A laser scanner has to stand above a robot's plastic hood without touching it. I need the column that carries it.

Heights are from the floor. The column stands on a steel foot plate whose top is at 615, and its upper end is at 1,085. There an aluminium mount plugs in: its stem is 25.7 in diameter and 30 long, its shoulder is 34 across, and an M6 screw crosses it 15 below the shoulder. Scanner and mount weigh about 1.2 kg, with their centre near 1,150. A cable runs upright beside the column and leaves a radius of 29 round its axis.

The scanner passes the hood with 3 mm of air all round, and the floor under the foot may lean enough to use half of that. Braking reaches 4 m/s² with empty tanks. Everything is indoors, under the hood. 300 a year.

Stiffness decides this one, since only about 1.5 mm of air is left for sway. Steel tube of 30 × 2 mm has a bore of 26 for the 25.7 stem, and its end gives the shoulder a seat all round. Its radius of 15 stays well inside the cable's 29.

In braking, 1.2 kg × 4 m/s² = 4.8 N act some 535 above the foot. With a second moment of area of 17,300 mm⁴ the tube bends by about 0.07 mm there, which hardly counts.

It is sawn to 470 from S235 tube, square at both ends, so that it stands upright on the plate and can be welded round its foot. One 6.2 hole goes through both walls 15 below the top, for the M6 screw that holds the mount and keeps it from turning. Paint is enough indoors.

CAD program (build123d, mm):

```python
"""Mast."""

from functools import cache
from build123d import *

SEAM_Z = 600  # where the white hood meets the black tank
POST_Z = SEAM_Z + 6  # the shelf lies on the posts
SHELF_T = 4
SHELF_Z = POST_Z + SHELF_T
MAST_D, MAST_WALL, MAST_FOOT_T, MAST_TOP, MAST_SCREW_Z = 30, 2, 5, 1085, 1070
MAST_HOLE = 6.2


def disc(d, x=0, y=0):
    return Face(Wire.make_circle(d / 2, Plane((x, y, 0))))


def facing(point, way, x_dir=None):
    """A place at the point, whose Z points that way."""
    way = Vector(way).normalized()
    x_dir = Vector(x_dir or (FORE if abs(way.X) > 0.8 else RIGHT))
    return Location(Plane(point, x_dir - way * x_dir.dot(way), way))


def bore(places, d, depth):
    """Holes in the part being built, reaching depth to each side of their places."""
    with Locations(*places):
        Cylinder(d / 2, 2 * depth, mode=Mode.SUBTRACT)


def rod(d, z0, z1, at=Location(), mode=Mode.ADD):
    """A round feature from z0 to z1 along the Z of a place."""
    extrude(at * Pos(0, 0, z0) * disc(d), z1 - z0, mode=mode)


RIGHT = (1, 0, 0)
FORE = (0, 1, 0)
CUT = Mode.SUBTRACT
MAST_L = MAST_TOP - SHELF_Z - MAST_FOOT_T


@cache
def make_mast():
    """z = 0 is its top."""
    with BuildPart() as mast:
        rod(MAST_D, -MAST_L, 0)
        rod(MAST_D - 2 * MAST_WALL, -MAST_L, 0, mode=CUT)
        bore([facing((0, 0, MAST_SCREW_Z - MAST_TOP), RIGHT)], MAST_HOLE, 20)
    return mast.part


result = make_mast()
```
